- Seats one side of a positioner's arm on a rail, lets it slide 20 mm each way for balance, and keeps it straight.
- Datum: the rail's top, z = 0, on the centre line of its slot, x = 0 (outward positive); y along the rail from the swivel axis.
- Slot: 14 mm wide. A strip fills it from y = −147 to 84, up to 8 mm below the top, and carries M12 studs at y = −132, −65, 2 and 69. They end at z = 27.
- Nuts and 24 mm washers are reached from outside, with the arm on.
- The arm's base plate lies at z = 52, its edge at x = 17.5. Its rear plate stands at y = −204.
- Cables need the space inward of x = −29.
- Pull at each stud: 4 kN.
- Spatter and dust. 120 a year.

The nuts must be reached from the side, so the shoe is a bar with pockets in its outer face. It is milled from S355, which welds to the arm: 45 mm wide, 52 mm high and 329 mm long.

The pockets are 36 mm deep and 54 mm long, at the studs' pitch of 67 mm, which leaves 13 mm ribs to carry the load down between the nuts. A fifth pocket opens at the rear end. Under the nuts remains an 11 mm sole with 13.5 mm holes. Sole, washer and nut take about 24 mm of the studs' 27.

Two tenons under the sole guide the arm. They lie beyond the ends of the strip, at y = −190 to −155 and 90 to 120, so they span 310 mm. At 13.96 mm wide they have 0.04 mm of play, which lets the arm turn hardly at all. They are 4 mm high, with chamfered edges to find the slot. Welding can bend the bar by more than their play, so sole and tenons keep 2 mm of stock until the arm is welded and stress-relieved, and are milled to size then.

CAD program (CadQuery, mm):

```python
"""Right shoe."""

import cadquery as cq

CLEARANCE = {3: 3.4, 5: 5.5, 6: 6.6, 8: 9, 10: 11, 12: 13.5, 16: 18, 20: 22}
PILOT_PLAY = 0.04
LEAD_IN = 1
EDGE_BREAK = 0.5  # on the cut edges that a hand meets
RAIL_GAUGE = 125
SLOT_NECK = 14
ARM_W = 160
BACK_T = 8
HEEL_Y = -212
SHOE_W, SHOE_H, SHOE_FRONT, SHOE_SOLE = 45, 52, 125, 11
SHOE_REAR = HEEL_Y + BACK_T
RIB_T, RIB_PITCH, POCKET_DEPTH, POCKET_R = 13, 67, 36, 9
T_BOLT_Y = [-132 + k * RIB_PITCH for k in range(4)]
POCKET_Y = [T_BOLT_Y[0] - RIB_PITCH, *T_BOLT_Y]
TENON_Y, TENON_H = ((-190, -155), (90, 120)), 4  # under the right shoe; they guide the arm in the slot of its rail


def shoe_bolts(way):
    return [(-way * (ARM_W - RAIL_GAUGE) / 2, y) for y in T_BOLT_Y]


def arm_shoe(way):
    """z = 0 is the sole and x = 0 the outer face; way is 1 on the right."""
    pockets = (
        cq.Workplane("XY", origin=(0, 0, SHOE_SOLE))
        .pushPoints([(0, y) for y in POCKET_Y])
        .rect(2 * POCKET_DEPTH, RIB_PITCH - RIB_T)
        .extrude(SHOE_H)
        .edges("|Z")
        .fillet(POCKET_R)
    )
    return (
        cq.Workplane("XY", origin=(-way * SHOE_W / 2, (SHOE_REAR + SHOE_FRONT) / 2, 0))
        .box(SHOE_W, SHOE_FRONT - SHOE_REAR, SHOE_H, centered=(True, True, False))
        .cut(pockets)
        .faces(">X" if way > 0 else "<X")
        .edges()
        .chamfer(EDGE_BREAK)
        .copyWorkplane(cq.Workplane("YX"))
        .pushPoints([(y, x) for x, y in shoe_bolts(way)])
        .cskHole(CLEARANCE[12], CLEARANCE[12] + 2 * LEAD_IN, 90, depth=SHOE_SOLE)
    )


TENON_X, TENON_W = (RAIL_GAUGE - ARM_W) / 2, SLOT_NECK - PILOT_PLAY

shoe = arm_shoe(1)
for rear, front in TENON_Y:
    tenon = cq.Workplane("XY", origin=(TENON_X, (rear + front) / 2, -TENON_H)).box(
        TENON_W, front - rear, TENON_H, centered=(True, True, False)
    )
    shoe = shoe.union(tenon)

result = shoe.faces("<Z").edges().chamfer(LEAD_IN)
```
